This is the bending part of a soft robot leg, and it has no hinge. An air muscle on its axis shortens it. Glass beads round the muscle lock wherever vacuum is drawn, and the leg bends away from the locked side.

- 80 mm long between end caps that are 25 mm across where they meet it.
- The muscle swells to 10.4 mm across and must slide out for replacement.
- It shortens by up to 22 mm. The muscle's pull starts at 80 N and has almost gone at the end of the stroke.
- The leg must bend in any direction, with no more than three vacuum lines.
- Vacuum 0.69 bar below atmosphere; beads of 100 to 150 microns with a friction angle of about 30°.
- With everything locked it must hold a bending moment of 0.105 N m.
- It springs back to full length when vented.
- Thirty a year, for indoor use.

Three is the fewest separate cells that let a leg bend every way, and it uses the three lines allowed. They lie round a 10.5 mm bore, which just clears the swollen muscle.

Inside 25 mm, with all walls and webs 1.5 mm thick, each cell has 72 mm² of section, centred 7.7 mm from the axis. Pressed, beads at 30° of friction bear twice the vacuum: 2 × 0.069 × 72 = 10 N. Pulled, they give way at two thirds of it, 3.3 N, so the muscle must keep the locked cells pressed together. At the best pull for this, 10 N, a bend toward one cell puts all 10 N on that cell, and the leg holds 10 × 7.7 = 77 N mm, or 0.077 N m.

That is 27% short of the 0.105 N m needed, and at full stroke, where about 5 N of the muscle's pull are left, the leg holds still less. Bent away from one cell, it has 3.3 N of pull on that cell and 8.3 N pressing on the other two together, and holds 7.7 × (3.3 + 8.3 / 2) = 57 N mm, or 0.057 N m. Walls and webs half as thick wouldn't cure this: even if they left 10 N of pull, the leg would hold only 0.093 N m there. Too much pull weakens the leg as well. At 15 N, a bend toward one cell puts 10 N on that cell and leaves 5 N on the other two together, and the leg holds 7.7 × (10 - 5 / 2) = 58 N mm, or 0.058 N m. At 30 N all three locked cells bear their utmost, and it holds nothing. Early in the stroke the muscle can pull more than that and crush them, so its air pressure must be turned down there, to 15 N of pull at most, while the leg is locked.

The need is therefore missed, and a standing leg can give way: it sees up to 0.089 N m in the robot's first steps. A 31 mm barrel would hold 0.115 N m at full stroke, but its cells would reach past the 25 mm caps and stay open. Six such barrels with their beads would also add about 168 g to the 550 g robot, and the moment needed would grow with the weight, to about 0.105 × 718 / 550 = 0.137 N m. The lead engineer must choose before the barrel is made. Either the load on each leg is cut until 0.057 N m is enough, or barrel, caps, flanges and filters are sized together, against a moment worked out anew for the heavier robot.

The wall is the return spring as well, and it uses up pull that is scarce at full stroke. So it is a very soft silicone, about Shore 00-30. The section is constant along the length: it is cast round a centre pin and three sector cores, which draw out of one end. The cells' corners are rounded by 0.8 mm. A groove 0.3 mm deep marks each web outside.

CAD program (OpenSCAD, mm):

```openscad
// Barrel. Three cells round the muscle's bore; a fine line runs down the skin at each web.

$fn = 96;

BARREL_AT = 20;
ANKLE_CAP_AT = 100;
BARREL_D = 25;
CELLS = 3;
CELL_AT = 60;  // the first cell's angle from the leg's outer side
BORE_D = 10.5;  // the bore clears the muscle at full stroke
WALL = 1.5;
CELL_CORNER = 0.8;
WEB_LINE_R = 0.6;
WEB_LINE_DEPTH = 0.3;
BARREL = ANKLE_CAP_AT - BARREL_AT;
CELL_INNER_R = BORE_D / 2 + WALL;
CELL_OUTER_R = BARREL_D / 2 - WALL;
CELL_R = (CELL_INNER_R + CELL_OUTER_R) / 2;

// The section of the cells: a ring parted by the webs, with rounded corners.
module cells() {
    offset(r = CELL_CORNER) offset(delta = -CELL_CORNER)
        difference() {
            circle(CELL_OUTER_R);
            circle(CELL_INNER_R);
            for (i = [0 : CELLS - 1])
                rotate(CELL_AT + (i + 0.5) * 360 / CELLS)
                    translate([CELL_R, 0])
                        square([CELL_R, WALL], center = true);
        }
}

linear_extrude(BARREL)
    difference() {
        circle(BARREL_D / 2);
        circle(BORE_D / 2);
        for (i = [0 : CELLS - 1])
            rotate(i * 360 / CELLS)
                translate([BARREL_D / 2 + WEB_LINE_R - WEB_LINE_DEPTH, 0])
                    circle(WEB_LINE_R);
        cells();
    }
```
